Seven motor drivers stand on the rear of an upright plate in a laboratory machine, and they need a case against dust and fingers. The plate is 310 mm high, 136 wide and 12 thick, with two M3 threads in each side edge, 80 and 200 mm above its lower edge and 7 mm from its front face. The drivers reach 84 mm behind its rear face. They follow each other at 40 mm, the first 20 mm above the lower edge, with their terminals facing rearward.

Twelve cables come up from below in a row 67 mm wide, about 94 mm behind the plate's rear face, through a bought grommet for a 76 × 19 mm slot. More come in from one side through two 14 mm grommets, 133 and 173 mm up and 79.5 mm behind the plate. Technicians must wire the drivers with the case in place, behind a removable cover of 300 × 128 mm. Twenty cases a year.

A five-sided box that slips over the plate from behind does the job in one piece, so it is a tray of 1.5 mm DC01 sheet, laser cut, bent up on four sides and powder coated. The corners need no welding. Walls that ended at the bends' reliefs would leave a gap 3.5 mm wide over the whole depth, which stops a finger and lets dust in. So from 4 mm off the back each wall runs on, until 0.3 mm is left between it and the next. After coating, a bead of sealant is laid in the groove outside each corner, flush with the walls. It fills that gap and the relief hole at the back.

Outside it measures 313.4 × 139.4 × 120 mm. That leaves 0.2 mm round the plate, whose edges take the side screws and stiffen the tray's mouth. Behind the terminals 23.5 mm remain for the wires to bend.

The back has an opening of 264 × 104 mm for wiring. The rim left round it carries four 4.2 mm holes for press-in M3 nuts, which hold the cover, since 1.5 mm sheet is too thin for a good thread. The lowest driver's terminals lie just below the opening's edge and are reached at a slant. The cable slot sits in the bottom wall and the two round holes in one side, all cut in the flat before bending.

Dust has other ways in. The cover has ten vents 5 mm wide, so its designer is asked to back them with two pieces of 3 mm filter foam, 60 × 100 mm, and to test that the drivers stay cool enough. The foam takes 1.5 mm of the wires' 23.5 mm. Once the drivers are wired, foam is also packed round the cables wherever they enter.

CAD program (FreeCAD, mm):

```python
"""Driver case, lying on its back: the back's outside is z = 0 and the mouth opens to +Z. As fitted, +X is down and -Y is left, seen from the front.

The plate, drivers and cable ways are placed in the machine's axes, +X forward and +Z up: the plate's rear face is x = 48 and its lower edge z = 270.
"""

import math
import FreeCAD as App
import Part
from FreeCAD import Vector

X, Y, Z = Vector(1, 0, 0), Vector(0, 1, 0), Vector(0, 0, 1)
CLEARANCE = {3: 3.4}


def grid(xs, ys, zs):
    return [Vector(x, y, z) for x in xs for y in ys for z in zs]


def pair(half, middle=0):
    return [middle - half, middle + half]


def row(count, pitch, middle=0):
    return [middle + (k - (count - 1) / 2) * pitch for k in range(count)]


SIDE_WAY_HOLE = 14
PLATE_T = 12
COLUMN_Y = 56
COLUMN_X = (60, 160)
TIE_X, TIE_Z = COLUMN_X[0] - PLATE_T, (270, 580)  # tie plate and motor drivers
DRIVERS = [Vector(TIE_X, 0, z) for z in row(7, 40, 410)]
CABLE_WAY_X = -48
SIDE_WAY_X = -31.5
SHEET_T, SHEET_R, SHEET_GAP, SHEET_RELIEF = 1.5, 1.5, 0.2, 1
DRIVER_CASE_SIZE = (TIE_Z[1] - TIE_Z[0] + 2 * (SHEET_GAP + SHEET_T), 2 * (COLUMN_Y + PLATE_T + SHEET_GAP + SHEET_T), 120)
DRIVER_CASE = App.Placement(Vector(COLUMN_X[0] - 1 - DRIVER_CASE_SIZE[2], 0, sum(TIE_Z) / 2), App.Rotation(Y, 90))
CABLE_SLOT_X, SLOT_SIZE = CABLE_WAY_X + 2.5, (19, 76)
SIDE_WAYS = [Vector(SIDE_WAY_X, -DRIVER_CASE_SIZE[1] / 2, driver.z - 7) for driver in DRIVERS[3:5]]
DRIVER_CASE_SCREWS = grid([TIE_X + 5], [DRIVER_CASE_SIZE[1] / 2], (350, 470))
CASE_HATCH = (132, 52)
CASE_COVER_SCREWS = grid(pair(142), pair(40), [0])
CLINCH_HOLE = 4.2


def outline(points, radii):
    """A flat face through points, its square corners rounded to radii."""
    corners = []
    for k, (p, r) in enumerate(zip(points, radii)):
        back = (points[k - 1] - p).normalize()
        on = (points[(k + 1) % len(points)] - p).normalize()
        middle = p + (back + on) * (r * (1 - math.sqrt(0.5)))
        corners.append((p + back * r, middle, p + on * r))
    edges = []
    for k, (start, middle, end) in enumerate(corners):
        edges.append(Part.LineSegment(corners[k - 1][2], start).toShape())
        if radii[k]:
            edges.append(Part.Arc(start, middle, end).toShape())
    return Part.Face(Part.Wire(edges))


def box(u0, u1, v0, v1, r=0):
    return [(u0, v0, r), (u1, v0, r), (u1, v1, r), (u0, v1, r)]


def mirrored(half):
    """A whole outline from its half at u > 0."""
    return half + [(-c[0], *c[1:]) for c in half[::-1]]


def prism(corners, axis, low, high):
    """Corners across X are (y, z, radius), across Y (x, z, radius), across Z (x, y, radius)."""
    if axis is X:
        points = [Vector(low, u, v) for u, v, r in corners]
    elif axis is Y:
        points = [Vector(u, low, v) for u, v, r in corners]
    else:
        points = [Vector(u, v, low) for u, v, r in corners]
    return outline(points, [c[2] for c in corners]).extrude(axis * (high - low))


def drill(spots, way, d, depth):
    return [Part.makeCylinder(d / 2, depth, p, way) for p in spots]


def tray(length, width, height):
    """A bent tray on z = 0. Past the corner reliefs its walls nearly meet, and sealant closes the corners after coating."""
    outer = SHEET_R + SHEET_T
    parts = []
    for axis, half, other in ((Y, length / 2, width / 2), (X, width / 2, length / 2)):
        flange, reach = other - outer - SHEET_RELIEF, other - SHEET_T - SHEET_GAP
        parts.append(prism(mirrored([(half - SHEET_T, SHEET_T, SHEET_R), (half - SHEET_T, height, 0), (half, height, 0), (half, 0, outer)]), axis, -flange, flange))
        for wall in pair(half - SHEET_T / 2):  # the walls run on toward the corners
            parts.append(prism(box(*pair(SHEET_T / 2, wall), outer + SHEET_RELIEF, height), axis, -reach, reach))
    return parts[0].multiFuse(parts[1:]).removeSplitter()


to_case = DRIVER_CASE.inverse()
case = tray(*DRIVER_CASE_SIZE)
cuts = [prism(box(*pair(CASE_HATCH[0]), *pair(CASE_HATCH[1]), 6), Z, 0, SHEET_T)]
cuts += drill(CASE_COVER_SCREWS, Z, CLINCH_HOLE, SHEET_T)
depth = CABLE_SLOT_X - DRIVER_CASE.Base.x
cuts.append(prism(box(*pair(SLOT_SIZE[1] / 2), *pair(SLOT_SIZE[0] / 2, depth), 4), X, DRIVER_CASE_SIZE[0] / 2 - SHEET_T, DRIVER_CASE_SIZE[0] / 2))  # cable ways
cuts += drill([to_case.multVec(way) for way in SIDE_WAYS], Y, SIDE_WAY_HOLE, SHEET_T)
for p in DRIVER_CASE_SCREWS:
    spot = to_case.multVec(p)
    cuts += drill([spot], Vector(0, -1, 0), CLEARANCE[3], SHEET_T + SHEET_GAP)
    cuts += drill([Vector(spot.x, -spot.y, spot.z)], Y, CLEARANCE[3], SHEET_T + SHEET_GAP)

result = case.cut(cuts).removeSplitter()
Part.show(result)
```
